Design the removable cover over a spindle motor on a robot's moving module. It meets a second cover, and the two should read as one shell.

Coordinates run forward from the motor's rear end and up from its axis. The motor is 60 mm square, with its axis 35 mm in front of a 9.53 mm mounting plate. Its bracket, from 172 to 184.7, and the turning coupling, from 186.7 on, stand 68 mm off the plate. The plate's edges lie at -36.7 (rear) and -88.7 (bottom), bevelled at the corner between them. The other cover stands 82 mm off the plate. The joint with it runs from the bottom edge at 62 up through (62, -80), (86, -5), (182, -5) and (203, 44), then level to the rear.

An M25 conduit elbow enters the rear end, 28 mm below the axis and 36 mm off the plate. Loads are knocks and the conduit's tug. Sixty a year.

The joint line makes an awkward L-shaped shell, and 60 a year won't pay for a mould. Sintered PA12 prints it in one piece, painted afterwards.

The wall is 3 mm. The front stands 82 mm off the plate, level with its neighbour, and its inside clears the motor by 14 mm, and the bracket and coupling by 11 mm. Behind the motor 37 mm stay free, where the cables turn in from the conduit. The elbow has a 25.6 mm hole in the rear wall.

The skirt runs back over the plate's edge with 0.3 mm of play, so the plate locates it. Two M3 screws enter that edge, one from below and one from the rear, where they don't mark the front. Seven shallow grooves cross the front, 4 mm wide and 1.4 mm deep; 1.6 mm of wall remains under them.

Two posts inside hold up the front beside the joint. Forward of 86 it is a tongue 49 mm high and 3 mm thick; without posts, and even without its grooves, 5 N at the end of its 100 mm bends it 9 mm (PA12, 1700 MPa), so a knock opens a step between the covers. The posts are 10 mm square: one at (101, 20), 13.5 mm long, over the motor, and one at (178, 20), 10.5 mm long, over the bracket. Each ends 0.5 mm short of what it rests on when pushed. The tongue's end slants from 182 to 203. At the second post's height it lies 15 mm ahead of that post, and the same 5 N there moves it about 0.8 mm. At its upper corner, 25 mm ahead, bending and twist together make about 2 mm, so a knock there still opens a small step.

CAD program (build123d, mm):

```python
"""Motor cover. x runs forward, with the motor's rear end at -150; y runs up, with its axis at 768; z runs off the plate, from its front face."""

from functools import cache
from math import radians, sin, tan
from build123d import *

PLATE = 9.53
CLEARANCE = {2.5: 2.9, 3: 3.4, 4: 4.5, 5: 5.5, 6: 6.6, 8: 9}


def grid(xs, ys):
    return [(x, y) for x in xs for y in ys]


def pair(half, middle=0):
    return (middle - half, middle + half)


def front(y, points):
    return [Pos(x, y, z) * Rot(90, 0, 0) for x, z in points]


def left(x, points):
    return [Pos(x, y, z) * Rot(0, -90, 0) for y, z in points]


def level(z):
    return Plane.XY.offset(z)


def outline(points, plane=Plane.XY):
    """A closed outline through (x, y) or (x, y, corner radius)."""
    corners = []
    for before, here, after in zip([points[-1], *points], points, [*points[1:], points[0]]):
        p, radius = Vector(here[:2]), here[2] if len(here) > 2 else 0
        a, b = (Vector(before[:2]) - p).normalized(), (Vector(after[:2]) - p).normalized()
        half = radians(a.get_angle(b)) / 2
        corners.append((p + a * radius / tan(half), p + (a + b).normalized() * radius * (1 / sin(half) - 1), p + b * radius / tan(half)) if radius else (p, None, p))
    with BuildSketch(plane) as sketch:
        with BuildLine():
            for (start, middle, end), following in zip(corners, [*corners[1:], corners[0]]):
                if middle is not None:
                    ThreePointArc(start, middle, end)
                if (following[0] - end).length > 1e-6:
                    Line(end, following[0])
        make_face()
    return sketch.sketch


def rectangle(xs, ys, radius=0, plane=Plane.XY):
    (x0, x1), (y0, y1) = xs, ys
    return outline([(x0, y0, radius), (x1, y0, radius), (x1, y1, radius), (x0, y1, radius)], plane)


def beside(points, gap, closed=False):
    """The path moved to its left, with its corner radii."""
    moved = []
    for k, point in enumerate(points):
        p = Vector(point[:2])
        a = (p - Vector(points[k - 1][:2])).normalized() if k or closed else None
        b = (Vector(points[(k + 1) % len(points)][:2]) - p).normalized() if k < len(points) - 1 or closed else a
        a = b if a is None else a
        q = p + Vector(-a.Y - b.Y, a.X + b.X) * gap / (1 + a.dot(b))
        moved.append((q.X, q.Y, point[2] - gap * (1 if a.cross(b).Z > 0 else -1)) if len(point) > 2 else (q.X, q.Y))
    return moved


def block(xs, ys, zs, radius=0, mode=Mode.ADD):
    extrude(rectangle(xs, ys, radius, level(zs[0])), zs[1] - zs[0], mode=mode)


def drill(spots, d, depth):
    with Locations(*spots):
        Cylinder(d / 2, depth, align=(Align.CENTER, Align.CENTER, Align.MAX), mode=Mode.SUBTRACT)


MODULE_THREAD = 25
HEAD_X = 122
COVER_DEPTH, COVER_T, COVER_EDGE = 82, 3, 18
COVER = [(HEAD_X, 676), (HEAD_X, 898), (2, 898, 20), (-30, 858, 8), (-190, 858, 34), (-190, 718, 12), (-148, 676, 12)]
RIBBED = [(-200, 660), (-88, 660), (-88, 688, 20), (-64, 763, 10), (32, 763, 5), (53, 812), (-200, 812)]
RIB_ZS = (723, 736, 749, 762, 775, 788, 801)
MOTOR_COVER_SCREWS = front(676, grid([-118], [-PLATE / 2])) + left(-190, grid([785], [-PLATE / 2]))
MODULE_PORT = (740, 36)  # conduit, in the rear end of the cover: y and z
POST_W, POST_GAP = 10, 0.5
POSTS = [(-49, 788, 65), (28, 788, 68)]  # x, y, and how far the motor and its bracket stand off the plate there


def cover_outline(inset, z):
    path = beside(COVER, inset, True)
    return outline([(HEAD_X + (inset > 0), *point[1:]) if k < 2 else point for k, point in enumerate(path)], level(z))


@cache
def cover_body(inset):
    """The module's outer form, or with an inset the room in it."""
    with BuildPart() as body:
        extrude(cover_outline(inset, -PLATE - (inset > 0)), PLATE + (inset > 0) + COVER_DEPTH - inset)
        fillet(body.faces().sort_by(Axis.Z)[-1].edges().filter_by(lambda edge: edge.center().X < HEAD_X - 1), COVER_EDGE - 7 - inset)
    return body.part


@cache
def make_motor_cover():
    """The ribbed part of the module's shell, over the spindle motor."""
    with BuildPart() as cover:
        add(cover_body(0))
        add(cover_body(COVER_T), mode=Mode.SUBTRACT)
        extrude(outline(RIBBED), 2 * COVER_DEPTH, both=True, mode=Mode.INTERSECT)
        for x, y, rest in POSTS:  # they stop the front when it is pushed
            block(pair(POST_W / 2, x), pair(POST_W / 2, y), (rest + POST_GAP, COVER_DEPTH - COVER_T))
        for z in RIB_ZS:
            block((-200, HEAD_X), pair(2, z), (COVER_DEPTH - 1.4, COVER_DEPTH + 1), mode=Mode.SUBTRACT)
        drill(MOTOR_COVER_SCREWS, CLEARANCE[3], COVER_T)
        drill(left(COVER[4][0] - 1, [MODULE_PORT]), MODULE_THREAD + 0.6, COVER_T + 4)
    return cover.part


result = make_motor_cover()
```
